Leads for a robot's wrist run through a hollow reducer that spins round them. A tube must guard them and form the running face of a grease seal. Depths are from the seat of its collar, on the forearm.

- Forearm wall: 27 mm fit, 12 mm deep. Four M3 on a 35 mm circle; two of them also hold a clamp over the collar.
- O-ring for 26 mm right behind the wall, then a 26.6 mm bore.
- Reducer's input: 29 mm bore, up to 2,250 rpm.
- Lip seal for a 26 mm shaft, from 92 to 99 mm deep, in the fixed elbow. The tube turns in it by ±210°, at up to 450°/s.
- A plastic liner of 21.8 mm goes inside.
- The tube is pushed in from the front, where nobody can see the seals.
- 400 a year.

A seal lip needs a smooth, round surface, so the tube is turned from C45, plunge-ground from 90 mm deep to the cone at its end, to Ra 0.2 to 0.8 µm, and blackened. Turning alone would leave a fine spiral, which can carry grease past the lip. The liner protects the leads, and the bore can stay plain.

It is 26 mm outside, as both seals ask, and 22 inside. The 2 mm wall leaves 1.5 mm to the spinning input. The first 11 mm are thicker, at 26.94 mm, and centre the tube in the forearm. A collar of 41 x 2 mm takes the four screws.

The tube is 112 mm long below its collar, so the lip runs on its full cylinder. Since it goes in blind, its end is a cone, 3.5 mm long and down to 23.5 mm. It finds the O-ring and lifts the lip instead of folding it over. A plain chamfer would leave an edge close to the lip's own size.

The model, in CadQuery:

```python
"""Roll tube."""

import cadquery as cq

PLAY = 0.03  # off the radius of the tube's seat, in its H7 bore
CLEAR = 3.4  # M3

J4_TUBE = (26, 22)
ROOT_WALL = 12
TUBE = (*J4_TUBE, ROOT_WALL, 112)  # outside, bore, seat's length, length
TUBE_COLLAR = 2
SEAL_CONE = (1.25, 3.5)  # height and length, to ISO 6194-1: leads the steel tube through its O-ring and its lip seal

outside, bore, seat, length = TUBE
r, snug = outside / 2, (outside + 1 - 2 * PLAY) / 2
tip, cone = SEAL_CONE

tube_section = [
    (bore / 2, -length),
    (r - tip, -length),
    (r, cone - length),
    (r, -seat),
    (snug, 1 - seat),
    (snug, 0),
    (r + 7.5, 0),
    (r + 7.5, TUBE_COLLAR),
    (bore / 2, TUBE_COLLAR),
]

result = (
    cq.Workplane("XZ")
    .polyline(tube_section)
    .close()
    .revolve(360, (0, 0, 0), (0, 1, 0))
    # collar holes
    .faces(">Z")
    .workplane(origin=(0, 0, TUBE_COLLAR))
    .polarArray((outside + 9) / 2, 0, 360, 4)
    .hole(CLEAR)
)
```
